A floor roller's user leans on a second grip partway up its shaft, and your part carries that grip. The datum is the shaft's axis at the joint. The shaft there is a 25 mm S355 steel tube, with a 4 mm vent hole in the side where your part meets it.

The grip is a stock one for 25 mm tube, 120 mm long with a 3 mm closed end. It must lie square across the shaft, with its middle 125 mm above the datum, measured square to the shaft, so that a push doesn't tip the tool sideways. The hand needs free space between grip and shaft.

At worst the hand presses on the grip's middle with 490 N toward the shaft and 630 N down along it. The shaft bends in the plane through its axis and the grip's middle, so its top and bottom fibres are the most stressed; keep the joint away from them. Wet sites, washed with water. 1,500 a year.

The grip has to sit over the shaft, yet the joint must stay off the shaft's top and bottom. So the tube starts from the shaft's side, runs out, turns 180° and comes back across. A 62.5 mm centre-line radius gives the 125 mm height in a single bend.

It is 25 x 3 mm S355 tube, which fits the grip and welds to the shaft. At the middle of the curl, 148 mm out, the load gives 94 Nm of torsion and 83 Nm of bending, together about 114 MPa against a yield of 355.

The curl starts 86 mm out, 26 mm beyond the grip's mouth, so the grip stays on straight tube. The free end stops 57 mm past the shaft's axis, which centres the grip.

A saddle of 12.5 mm radius, milled in the root, fits the shaft. Its tips, cut blunt 8 mm from the axis, keep the weld off the outermost fibres. The open root drains through the vent when the tool is tipped on its side; powder coat protects the outside.

The part in OpenSCAD (millimetres):

```openscad
// Side handle.

$fn = 96;

TUBE_D = 25;
TUBE_WALL = 3;
TUBE_CHAMFER = 0.5;  // leads the grips on
SIDE_OUT = 86;  // shaft's axis to the start of the curl
CURL_R = 62.5;
SADDLE_TIP = 8;  // shaft's axis to the saddle's blunt tips, which keep the weld off the shaft's outermost fibres
GRIP_L = 120;
GRIP_FLOOR = 3;
SIDE_BACK = SIDE_OUT + GRIP_L / 2 - GRIP_FLOOR;  // centres the side grip over the shaft

eps = 0.01;

// straight tube along +x, chamfered where it starts
module leg(length) {
    r = TUBE_D / 2;
    rotate([0, 90, 0])
        rotate_extrude()
            polygon([
                [r - TUBE_WALL, 0],
                [r - TUBE_CHAMFER, 0],
                [r, TUBE_CHAMFER],
                [r, length],
                [r - TUBE_WALL, length]
            ]);
}

module curl() {
    rotate(-90)
        rotate_extrude(angle = 180, $fn = 192)
            translate([CURL_R, 0])
                difference() {
                    circle(d = TUBE_D, $fn = 96);
                    circle(d = TUBE_D - 2 * TUBE_WALL, $fn = 96);
                }
}

module handle() {
    // the legs run eps into the curl
    translate([SADDLE_TIP, 0, 0])
        leg(SIDE_OUT - SADDLE_TIP + eps);
    translate([SIDE_OUT, CURL_R, 0])
        curl();
    translate([SIDE_OUT - SIDE_BACK, 2 * CURL_R, 0])
        leg(SIDE_BACK + eps);
}

difference() {
    handle();

    // the saddle that sits on the shaft
    cylinder(h = 2 * TUBE_D, d = TUBE_D, center = true);
}
```
